A drone's camera tilts on two trunnions under the nose, and this cap closes the left bearing from the front once the camera has been laid in. From the tilt axis and the camera's middle plane, the bracket's half of the bearing ends in a flat face through the axis, from 11.6 to 17.4 mm out and 6.7 mm in radius, with a screw hole 4.7 mm above the axis and a 1.6 mm locating hole, 2.5 mm deep, 4.7 mm below it, both 14.3 mm out. The 5.4 mm trunnion ends at 13.5 mm; beyond it, to 15.9 mm, a fixed fork of the same diameter juts 1.5 mm forward of the face. The camera weighs 11 g, turns 90° and may see three times its weight in a landing; 100,000 a year.

The load is tiny: 0.011 x 9.81 x 3 = 0.32 N, shared by two bearings. Fit and a clean outside decide the shape, so it is a plain ABS moulding, parted on its joint face.

- It is half a disc, 6.7 mm in radius and 5.8 mm long, that completes the bracket's half. A bevel breaks the outer edge.
- The half bore is 5.6 mm, which leaves the trunnion 0.2 mm of play to turn freely without grease.
- The bore runs on to 16.2 mm, so that it clears the fork, and a 1.2 mm wall closes it outside.
- One screw holds the cap. Its head sinks into a 3.0 mm well and bears on 1.4 mm of plastic.
- A 1.5 mm peg, 2.2 mm long, enters the locating hole and keeps the cap from turning about the screw. A second screw is not needed.

CAD program (CadQuery, mm):

```python
"""Left cheek cap."""

import math
import cadquery as cq

THIN = 1.1  # with GAP, the wall that closes the bore outside
FINE = 0.7  # draft of bosses, ribs and seats
GAP = 0.1  # between mouldings that nest
SMALL_CLEAR, SMALL_WELL = 1.6, 3.0  # holes of the self-tapping pan head screw, diameters
WEB = 1.0  # least plastic under a screw's head; this cap has 0.4 more
TRUNNION_D = 5.4
TRUNNION_PLAY = 0.2
CHEEK_X, CHEEK_R, CHEEK_SCREW_Z = (11.6, 17.4), 6.7, 4.7
PEG = (1.5, 2.2)  # diameter, length


def tan(degrees):
    return math.tan(math.radians(degrees))


def counterbore(position, seat, mouth):
    """Well from the mouth to the seat of a screw's head, and the hole on through the web."""
    x, y, z = position
    depth = mouth - seat
    well = cq.Solid.makeCone(
        SMALL_WELL / 2,
        SMALL_WELL / 2 + depth * tan(FINE),
        depth,
        cq.Vector(x, y - seat, z),
        cq.Vector(0, -1, 0),
    )
    hole = (
        cq.Workplane("XZ", origin=(x, y - seat, z))
        .circle(SMALL_CLEAR / 2)
        .extrude(-(WEB + 1.2))
    )
    return cq.Workplane(obj=well).union(hole)


def cheek():
    """Half of the left round cheek, ahead of the tilt axis."""
    x0, x1 = CHEEK_X
    return (
        cq.Workplane("XZ")
        .polyline([
            (x0, 0),
            (x1, 0),
            (x1 - 0.1, CHEEK_R - 1.3),
            (x1 - 1.3, CHEEK_R),
            (x0 + 0.12, CHEEK_R),
        ])
        .close()
        .revolve(180, (0, 0, 0), (1, 0, 0))
    )


CAP_SCREW, CAP_PEG = ((sum(CHEEK_X) / 2 - 0.2, 0, way * CHEEK_SCREW_Z) for way in (1, -1))


def pivot_bore():
    x0, x1 = CHEEK_X[0] - 1, CHEEK_X[1] - THIN - GAP
    return (
        cq.Workplane("YZ", origin=(x0, 0, 0))
        .circle((TRUNNION_D + TRUNNION_PLAY) / 2)
        .extrude(x1 - x0)
    )


peg = cq.Workplane("XZ", origin=CAP_PEG).circle(PEG[0] / 2).extrude(-PEG[1])

cap = (
    cheek()
    .cut(pivot_bore())
    .cut(counterbore(CAP_SCREW, WEB + 0.4, 8))
    .union(peg)
)

result = cap
```
